- Carries a laser head's support bar on a robot's tool face.
- Datum: the tool face and its centre.
- Tool face to ISO 9409-1-100-6-M8: rim 125 mm, recess 63 mm and 6 deep, six M8 on 100 mm, and an 8 mm pin on the same circle, midway between two screws.
- Bar: 46 mm across, with a 16 mm spigot 4 mm long and four M6 threads on 32 mm, 16 deep. Its end stands 12 mm ahead of the tool face.
- Load: a 6 kg head centred about 240 mm ahead. Allow three times its weight for motion.
- The head must return to the same place after a tool change.
- Yearly need: 400.

The two screw circles differ, so the bar is fixed first, from behind, and the adapter then goes on the tool face from the front.

A turned disc of 6061-T6, 120 mm across and 12 thick, stays inside the rim. Its 63 mm spigot is 5 mm long, 1 short of the recess, so the faces meet. The spigot centres the disc and a reamed 8 mm hole sets its angle, which brings the head back to its place.

The four M6 heads are sunk 9 mm into the back, out of the tool face's way, with 8 mm of metal left under them. In motion the head asks 3 x 6 x 9.81 x 0.24 = 42 N m. The wrist turns, so this can fall on two opposite screws alone: 42 / 0.032 = 1.3 kN in one, well below the 9 kN or so to which an M6 of class 8.8 is tightened.

A 16 mm bore takes the bar's spigot. The part is anodised against wear from repeated fitting.

CAD program (build123d, mm):

```python
"""Head adapter."""

import math
from collections import namedtuple
from build123d import *

X, Y, Z = Vector(1, 0, 0), Vector(0, 1, 0), Vector(0, 0, 1)
O = Vector(0, 0, 0)
LEAD_IN = 0.5
PLAY = 0.04
CLEAR = {3: 3.4, 4: 4.5, 5: 5.5, 6: 6.6, 8: 9, 10: 11, 12: 13.5, 16: 17.5}
HEAD = {3: 5.5, 4: 7, 5: 8.5, 6: 10, 8: 13, 10: 16, 12: 18, 16: 24}
Bolts = namedtuple("Bolts", "m pcd count start", defaults=[0])
TILT_HEAD = 120
TOOL_RECESS = 63
TOOL_BOLTS = Bolts(8, 100, 6, 30)
TOOL_DOWEL = 8
ADAPTER = 12
BAR_BOLTS = Bolts(6, 32, 4, 45)
BAR_SPIGOT = 16


def plane(point, way):
    return Plane(Vector(point), x_dir=Y if abs(way.X) > 0.9 else X, z_dir=way)


def at(point=O, way=Z, spin=0):
    return plane(point, way).location * Rot(0, 0, spin)


def circle_of(bolts, centre=O, way=Z):
    """The places of a ring of screws."""
    turns = [math.radians(bolts.start + 360 * k / bolts.count) for k in range(bolts.count)]
    return [plane(centre, way).from_local_coords((bolts.pcd / 2 * math.cos(t), bolts.pcd / 2 * math.sin(t))) for t in turns]


def outline(corners, on=Plane.XY):
    """A face through corners (u, v) or (u, v, radius)."""
    points, bends = [Vector(*c[:2]) for c in corners], []
    for k, corner in enumerate(corners):
        here = points[k]
        if len(corner) < 3:
            bends.append([here])
            continue
        back, ahead = (points[k - 1] - here).normalized(), (points[(k + 1) % len(points)] - here).normalized()
        half = math.acos(back.dot(ahead)) / 2
        leg, rise = corner[2] / math.tan(half), corner[2] / math.sin(half) - corner[2]
        bends.append([here + back * leg, here + (back + ahead).normalized() * rise, here + ahead * leg])
    rim = []
    for bend, following in zip(bends, bends[1:] + bends[:1]):
        rim += [Edge.make_three_point_arc(*bend)] if len(bend) > 1 else []
        rim.append(Edge.make_line(bend[-1], following[0]))
    return on * Face(Wire(rim))


CUTS = []  # a list of the machined features; the solid does not depend on it


def spun(profile, centre=O, way=Z, mode=Mode.ADD):
    """Revolves a profile of (diameter, height) or (diameter, height, radius)."""
    across = plane(centre, way).x_dir
    section_plane = Plane(Vector(centre), x_dir=across, z_dir=across.cross(way))
    revolve(outline([(d / 2, *rest) for d, *rest in profile], section_plane), Axis(Vector(centre), way), mode=mode)


def rods(way, points, d, start, end, mode=Mode.ADD):
    with Locations(*[at(Vector(p) + way * (start + end) / 2, way) for p in points]):
        Cylinder(d / 2, abs(end - start), mode=mode)


def cut_round(profile, way, points):
    """Cuts the same round hole or seat at each point."""
    with BuildPart() as cutter:
        spun(profile)
    with Locations(*[at(point, way) for point in points]):
        add(cutter.part, mode=Mode.SUBTRACT)


def note(kind, way, points, **sizes):
    CUTS.append(dict(kind=kind, way=way, points=[Vector(p) for p in points], **sizes))


def bore(way, points, d, depth, over=0, cored=0, fit=False, island=0):
    """A milled round seat, from `over` above each point to `depth` below it. One that fits gets a lead-in."""
    wall = [(d, -LEAD_IN), (d + 2 * LEAD_IN, 0)] if fit and not over else [(d, over)]
    cut_round([(island, -depth), (d, -depth), *wall, (island, over)], way, points)
    note("bore", way, points, d=d, depth=depth, over=over, cored=cored, fit=fit, island=island)


def drill(way, points, d, depth, reamed=False, blind=False):
    rods(way, points, d, 0, -depth, Mode.SUBTRACT)
    note("drill", way, points, d=d, depth=depth, reamed=reamed, blind=blind)


def sunk_holes(way, points, m, sink, depth):
    """Counterbored holes for cap screws."""
    bore(way, points, math.ceil(HEAD[m] + 1), sink)
    drill(way, [Vector(p) - way * sink for p in points], CLEAR[m], depth - sink)


def stepped(start, *steps):
    """A turned contour from steps (diameter, end) or cones (diameter, diameter, end)."""
    points = []
    for *diameters, end in steps:
        points += [(diameters[0], start), (diameters[-1], end)]
        start = end
    return list(dict.fromkeys(points))


def turned(outside, inside=None, edge=LEAD_IN):
    """Revolves the ring between two contours, with every square outer corner broken but those of small drilled holes."""
    inside = inside or [(0, outside[0][1]), (0, outside[-1][1])]
    loop = [Vector(d / 2, z) for d, z in outside + inside[::-1]]
    broken = []
    for k, here in enumerate(loop):
        back, ahead = loop[k - 1] - here, loop[(k + 1) % len(loop)] - here
        square = here.X > (0 if k < len(outside) else 5.9) and ahead.normalized().cross(back.normalized()).Z > 0.999 and min(back.length, ahead.length) > 2 * edge
        broken.append([here + back.normalized() * edge, here + ahead.normalized() * edge] if square else [here])
    outer, inner = ([(2 * p.X, p.Y) for corner in part for p in corner] for part in (broken[:len(outside)], broken[len(outside):]))
    spun(outer + inner)
    note("turn", Z, [], outside=outer, inside=inner[::-1])


with BuildPart() as adapter:
    turned(stepped(-5, (TOOL_RECESS - PLAY, 0), (TILT_HEAD, ADAPTER)), stepped(-5, (BAR_SPIGOT, ADAPTER)))
    sunk_holes(-Z, circle_of(BAR_BOLTS, Z * -5), BAR_BOLTS.m, 9, ADAPTER + 5)
    drill(-Z, circle_of(TOOL_BOLTS), CLEAR[TOOL_BOLTS.m], ADAPTER)
    drill(-Z, [X * TOOL_BOLTS.pcd / 2], TOOL_DOWEL, ADAPTER, reamed=True)

result = adapter.part
```
